This is the long side wall of a shallow box that carries a robot's load deck. Measure x from mid-length, y inward from the outer face and z up from the underside.
- The deck lies on top at z = 58, with M4 screws from above at x = ±183 and ±305, y = 17.
- The deck's edge is cut back in an arc, 148 mm long and 55 mm inward at x = 0. The box must stay closed beneath it.
- The box floor lies inside on the lower edge. M4 screws from below pass through at x = ±120 and ±290, y = 17.
- Cross walls are held by M4 screws from outside at x = ±66, ±195 and ±325, z = 11 and 41.
- End walls limit the length to 682 mm.
- The support below is stiff only out to x = ±198. Worst load: 350 N down at one end.
- Indoor use, 200 a year.

Deck, floor and cross walls all want a flat face to screw to, so the wall becomes a channel: a 58 mm web with a 30 mm flange at top and bottom. I fold it from 2 mm steel sheet, cut by laser and powder coated. Two hundred a year don't justify a press tool.

The overhang is 341 − 198 = 143 mm, so 350 N at the end bends the channel with 50 N m. Its section modulus is about 4,150 mm³, which gives 12 MPa. The 2 mm sheet is therefore ample for strength.

The upper flange widens to 60 mm over the middle 160 mm. It reaches 5 mm past the deepest point of the deck's cut-out and keeps the box closed. I leave it without holes there: the deck doesn't cover that part, so even a spare 4.5 mm screw hole would open the box. The deck's screws come from above with no access below, so that flange has four 5.4 mm holes for pressed-in M4 nuts. All other screws pass through 4.5 mm holes into threads in the neighbours.

The model, in FreeCAD:

```python
"""Box side. Its upper flange widens under the deck's hand grip.

Drawn at its place in the robot: x = 0 at mid-length, the outer face at y = -158 with +y inward, the underside at z = 257."""

import math

import FreeCAD as App
import Part
from FreeCAD import Vector

M4 = 4
CLEAR = {M4: 4.5}  # ISO 273
CLINCH = {M4: (5.4, 7.9, 2)}  # self-clinching nuts: hole, body, height
THIN = 2  # the sheet; it is bent to an inside radius of its thickness
BOX_X = 341
BOX_Y = 158
BOX_Z = 257
BOX_TOP = 315
BOX_FLANGE_Y, BOX_BOLT_Y, GRIP_X, GRIP_Y = 128, 141, 74, (131, 103)  # the hand grips are cut into both long edges of the deck
RIB_X = (66, 195)
END_BOLT_X = 325
BOX_ROWS = (268, 298)
BOX_FLOOR_BOLTS = (-290, -120, 120, 290)
DECK_BOLTS = (-305, -183, 183, 305)


def mirrored(half):
    """A symmetric outline from its right half."""
    return [*half, *[(-x, y) for x, y in half[::-1]]]


BOX_IN = BOX_Y - THIN
BOX_FLOOR_SPOTS = [(x, -BOX_BOLT_Y) for x in BOX_FLOOR_BOLTS]
BOX_SIDE_SPOTS = [(s * x, z) for s in (-1, 1) for x in (*RIB_X, END_BOLT_X) for z in BOX_ROWS]
DECK_SPOTS = [(x, -BOX_BOLT_Y) for x in DECK_BOLTS]

t, root = THIN, 2 * THIN - BOX_Y
low, high = BOX_Z + 2 * t, BOX_TOP - 2 * t  # heights of the bends' axes


def point(y, z):
    return Vector(-BOX_X, y, z)


def line(a, b):
    return Part.LineSegment(point(*a), point(*b)).toShape()


def arc(a, b, z, r, way):
    """A quarter turn from a to b about the bend axis at height z; way: -1 for the lower bend, 1 for the upper."""
    d = r * math.sqrt(0.5)
    return Part.Arc(point(*a), point(root - d, z + way * d), point(*b)).toShape()


# lower flange, web and both bends
section = Part.Wire([
    line((-BOX_FLANGE_Y, BOX_Z), (root, BOX_Z)),
    arc((root, BOX_Z), (-BOX_Y, low), low, 2 * t, -1),
    line((-BOX_Y, low), (-BOX_Y, high)),
    arc((-BOX_Y, high), (root, BOX_TOP), high, 2 * t, 1),
    line((root, BOX_TOP), (root, BOX_TOP - t)),
    arc((root, BOX_TOP - t), (-BOX_IN, high), high, t, 1),
    line((-BOX_IN, high), (-BOX_IN, low)),
    arc((-BOX_IN, low), (root, BOX_Z + t), low, t, -1),
    line((root, BOX_Z + t), (-BOX_FLANGE_Y, BOX_Z + t)),
    line((-BOX_FLANGE_Y, BOX_Z + t), (-BOX_FLANGE_Y, BOX_Z)),
])
channel = Part.Face(section).extrude(Vector(2 * BOX_X, 0, 0))

# upper flange, with the corners of its wide part rounded
outline = mirrored([(BOX_X, root), (BOX_X, -BOX_FLANGE_Y), (GRIP_X + 22, -BOX_FLANGE_Y), (GRIP_X + 6, 5 - GRIP_Y[1])])
points = [Vector(x, y, BOX_TOP - t) for x, y in outline]
flange = Part.Face(Part.makePolygon(points + points[:1])).extrude(Vector(0, 0, t))
corners = [e for e in flange.Edges if abs(e.Length - t) < 1e-6 and abs(e.CenterOfMass.x) < BOX_X - 1]
flange = flange.makeFillet(4, corners)

channel = channel.fuse(flange).removeSplitter()

holes = [Part.makeCylinder(CLEAR[M4] / 2, t, Vector(x, -BOX_Y, z), Vector(0, 1, 0)) for x, z in BOX_SIDE_SPOTS]
holes += [Part.makeCylinder(CLEAR[M4] / 2, t, Vector(x, y, BOX_Z)) for x, y in BOX_FLOOR_SPOTS]
holes += [Part.makeCylinder(CLINCH[M4][0] / 2, t, Vector(x, y, BOX_TOP - t)) for x, y in DECK_SPOTS]

result = channel.cut(holes)
Part.show(result)
```
